A magnetic toy robot stands on two upright blocks slotted crosswise into each other. This part is the main body of the side-to-side block; a lid closes its front. Datum: middle of the floor edge, x sideways, y up, z back from the lid's seam.

- The crossing block is 17 mm thick and 31 mm high. Its solid upper half comes down to y = 15.5; its own slot is 18.5 mm wide.
- The robot's waist stands on both blocks at y = 31.
- A disc magnet, 11.5 x 4.5 mm, axis along z, centred at (0, 7.75), must roll freely and attract through the floor edge and toward the crossing block.
- The lid adds 1.2 mm in front. It is welded on ultrasonically and has a tongue 0.6 mm high, 0.6 mm in from the outline, with a weld ridge 0.5 mm high on it, pins 2.2 mm across and 6.3 mm long at (±16, 19), and a stop for the disc at z = 4.85.
- Flat foot at least 27 mm long.
- Children must never reach the magnet.
- 100,000 a year, from moulds without side actions.

The part is a tub, injection moulded in ABS and pulled straight off along z. With the seam at the front, no joint line crosses the wall in front of the magnet.

The outline is 45 x 31 mm. A slot 18.5 mm wide, cut down to y = 15.5, takes the 17 mm block with 0.75 mm a side. The lower corners are cut by 7 mm, which still leaves about 30 mm of flat foot.

Below the slot, walls of 1.6 mm leave 12.3 mm for the 11.5 mm disc. Two 1 mm ribs close the cell at the sides. A cross of ribs rises from the back to z = 9.75, which gives the 4.5 mm disc 4.9 mm between the stops.

The tub is 15.8 mm deep, so the closed block is 17 mm thick and enters the other's slot. Its back is 1.2 mm thick inside a raised rim. A step 0.7 mm deep takes the tongue, and hexagon sockets 2.15 mm across flats grip the pins. The weld is what keeps children from the magnet: the lid's ridge melts into the 0.1 mm left under the tongue, all round the block. The pins only back it up.

The model, in CadQuery:

```python
"""Plate socket half."""

from math import cos, radians, tan
import cadquery as cq

WALL = 1.6  # where the seam runs, and over the magnet too
FIELD_WALL = 1.2  # in the flat blocks' sunken faces
RIB = 1.0
FINE_DRAFT = 0.6  # on ribs, in bores and on the faces where blocks meet
ROOT_R = 0.5  # inside corners
POST_ROOT_R = 0.25
LEAD_IN = 0.3  # on every pin, socket and magnet cell
REACH = 25  # deeper than any half
LIP = 0.5  # outside the step
STEP_DEPTH = 0.7
WELD_FILM = 0.1
TONGUE_HEIGHT = STEP_DEPTH - WELD_FILM
PIN_D = 2.2
PIN_GRIP = 0.05  # over the socket's flats, which it crushes
SOCKET_AF = PIN_D - PIN_GRIP
SOCKET_BOSS_D = 4.2
DISC_LENGTH = 4.5
MAGNET_PLAY = 0.4
BLOCK_T = 17
RIM_WIDTH = 1.4
RIM_HEIGHT = 0.6
RIM_R, RIM_INNER_R = 0.7, 0.4
BASE_H = 31
PLATE_WIDTH = 45
PLATE_CUT = 7
BASE_CORNER_R = 1.35
SLOT_WIDTH = 18.5
SLOT_R = 1.6
LID_EDGE = RIM_HEIGHT + FIELD_WALL - TONGUE_HEIGHT  # from the block's face to its seam
DISC_CELL = BASE_H / 2 - 2 * WALL  # square, between the bridge's walls and two ribs
CROSS_SPAN = 8  # of the ribs that keep the disc in the block's middle
PLATE_POST = (16, 19)
BASE_SEAM_Z = BLOCK_T / 2 - LID_EDGE  # from a base block's middle
PLATE_DISC = (0, BASE_H / 4)


def pair(place):
    x, y = place
    return [(x, y), (-x, y)]


def grown(outline, by):
    return outline.offset2D(by, "arc")[0]


def inset(outline, by):
    return grown(outline, -by)


def prism(outline, height, taper=0):
    return cq.Workplane("XY").add(outline).toPending().extrude(height, taper=taper)


def rib(place, width, height, tip_z, root_z):
    """A rib that widens toward the shell by the draft."""
    x, y = place
    rise = root_z - tip_z
    growth = 2 * rise * tan(radians(FINE_DRAFT))
    return (
        cq.Workplane("XY")
        .rect(width + growth, height + growth)
        .extrude(rise, taper=FINE_DRAFT)
        .rotate((0, 0, 0), (1, 0, 0), 180)
        .translate((x, y, root_z))
    )


def cross(place, tip_z, root_z):
    """Two crossed ribs, on whose tips a disc lies."""
    return rib(place, CROSS_SPAN, RIB, tip_z, root_z).union(rib(place, RIB, CROSS_SPAN, tip_z, root_z))


def slab(outline, depth, taper):
    """One side of a flat block: drafted side wall, rounded rim and sunken field."""
    part = prism(outline, depth, taper).faces(">Z").edges().fillet(RIM_R)
    field = inset(outline, RIM_WIDTH + depth * tan(radians(taper)))
    part = part.cut(prism(field, RIM_HEIGHT).translate((0, 0, depth - RIM_HEIGHT)))
    rim = part.faces(">Z").val()
    return part.newObject(rim.innerWires()[0].Edges()).fillet(RIM_INNER_R)


def slab_room(inside, depth, taper):
    return prism(inside, depth - RIM_HEIGHT - FIELD_WALL, taper).faces(">Z").edges().fillet(ROOT_R)


side = [(PLATE_WIDTH / 2 - PLATE_CUT, 0), (PLATE_WIDTH / 2, PLATE_CUT), (PLATE_WIDTH / 2, BASE_H)]
side += [(SLOT_WIDTH / 2, BASE_H), (SLOT_WIDTH / 2, BASE_H / 2)]
points = side + [(-x, y) for x, y in reversed(side)]
outline = cq.Wire.makePolygon([cq.Vector(x, y, 0) for x, y in points], close=True)
outline = outline.fillet2D(
    BASE_CORNER_R, [v for v in outline.Vertices() if abs(v.toTuple()[1] - BASE_H / 2) > 0.01]
)
outline = outline.fillet2D(
    SLOT_R, [v for v in outline.Vertices() if abs(v.toTuple()[1] - BASE_H / 2) < 0.01]
)
inside = inset(outline, WALL)
posts = pair(PLATE_POST)
depth = BLOCK_T - LID_EDGE

# The disc lies deep in the tub, between two ribs across the bridge, and no seam passes over it
half_room = (DISC_LENGTH + MAGNET_PLAY) / 2
hollow = slab_room(inside, depth, FINE_DRAFT)
for x, y in posts:
    boss = cq.Solid.makeCone(
        SOCKET_BOSS_D / 2,
        SOCKET_BOSS_D / 2 + REACH * tan(radians(FINE_DRAFT)),
        REACH,
        pnt=cq.Vector(x, y, 0),
    )
    hollow = hollow.cut(cq.Workplane(obj=boss))
for place in pair(((DISC_CELL + RIB) / 2, BASE_H / 4)):
    hollow = hollow.cut(rib(place, RIB, BASE_H / 2, 0, REACH))
hollow = hollow.cut(cross(PLATE_DISC, BASE_SEAM_Z + half_room, depth))
floors = hollow.faces(">Z").vals()
roots = [edge for floor in floors for root in floor.innerWires() for edge in root.Edges()]
hollow = hollow.newObject(roots).fillet(POST_ROOT_R)

# Hexagon bores that end on the shell's inner face
sockets = (
    cq.Workplane("XY")
    .pushPoints(posts)
    .polygon(6, SOCKET_AF / cos(radians(30)))
    .extrude(depth - RIM_HEIGHT - FIELD_WALL, taper=FINE_DRAFT)
)
tub = slab(outline, depth, FINE_DRAFT).cut(hollow).cut(sockets)

# The step that takes the tongue, and a lead-in into the cell and each socket
tub = tub.cut(prism(grown(inside, WALL - LIP), STEP_DEPTH))
mouth = cq.selectors.BoxSelector(
    (-DISC_CELL / 2 - 0.1, WALL - 0.1, STEP_DEPTH - 0.01),
    (DISC_CELL / 2 + 0.1, BASE_H / 2 - WALL + 0.1, STEP_DEPTH + 0.01),
)
tub = tub.edges(mouth).chamfer(LEAD_IN)
for x, y in posts:
    lead_in = cq.Solid.makeCone(
        PIN_D / 2 + LEAD_IN, PIN_D / 2 - LEAD_IN, 2 * LEAD_IN, pnt=cq.Vector(x, y, STEP_DEPTH)
    )
    tub = tub.cut(cq.Workplane(obj=lead_in))

result = tub
```
